- Hinge pin for the drive rod of a circuit-breaker pole. Each pole has two, one at either end of the rod, and both are the same.
- Rod: glass laminate, 8 mm thick, with 8 mm holes.
- First joint: a steel crank fork, 20 mm wide overall with an 8.4 mm slot. The rod turns about 130 degrees in it at every operation.
- Second joint: a copper tube end, 18 mm in diameter, with the same slot. Here the rod tilts by 28 degrees.
- Both forks have 8 mm holes.
- Load: 1.5 kN across the pin, from the 60 Nm drive over its 39.8 mm effective lever at the end of the stroke.
- The pin must not wander out sideways. It works in sealed SF6 and gets no service in 10,000 operations.
- Order quantity: 6,000 a year.

The pin rubs on glass laminate, which is abrasive, and can't be greased or replaced later. So it is 42CrMo4, turned, hardened and ground.

It is 7.96 mm in diameter and floats in all the 8 mm holes with 0.04 mm of play. The crank fork loads it hardest. Each prong pushes with 750 N, 5.1 mm from the middle of its half of the rod: 750 × 5.1 / 49.5 mm³ = 77 MPa in bending, low for this steel. The rod's eye sees 1500 / (8 × 8) = 23 MPa.

Two clips to DIN 6799 keep it in place. Their grooves, 6 mm in diameter and 0.75 mm wide, start 10.2 mm either side of the middle. That leaves the 20 mm crank 0.4 mm of end play, and the narrower tube fits between the same clips, so one pin suits both joints. The grooves lie outside the forks, where the pin carries no bending. At 26 mm long it keeps 2 mm of steel beyond each groove.

CAD program (FreeCAD, mm):

```python
"""Link pin."""

import FreeCAD as App
import Part
from FreeCAD import Vector


def groove(d, floor, z, width, side):
    """Ring to cut from the pin, from height z towards its end."""
    start, out = Vector(0, 0, side * z), Vector(0, 0, side)
    ring = Part.makeCylinder(d / 2 + 1, width, start, out)
    return ring.cut(Part.makeCylinder(floor / 2, width, start, out))


CRANK_T = 20
PIN_D, PIN_L, PIN_PLAY = 8, 26, 0.04
CLIP_Z, CLIP_GROOVE, CLIP_SLOT = CRANK_T / 2 + 0.2, 6, 0.75  # DIN 6799

d = PIN_D - PIN_PLAY
shoulder = PIN_L / 2 - 0.5

piece = Part.makeCylinder(d / 2, 2 * shoulder, Vector(0, 0, -shoulder))
for side in (-1, 1):
    tip = Part.makeCone(d / 2, (PIN_D - 1) / 2, 0.5, Vector(0, 0, side * shoulder), Vector(0, 0, side))
    piece = piece.fuse(tip)
    piece = piece.cut(groove(d, CLIP_GROOVE, CLIP_Z, CLIP_SLOT, side))

result = piece.removeSplitter()
Part.show(result)
```
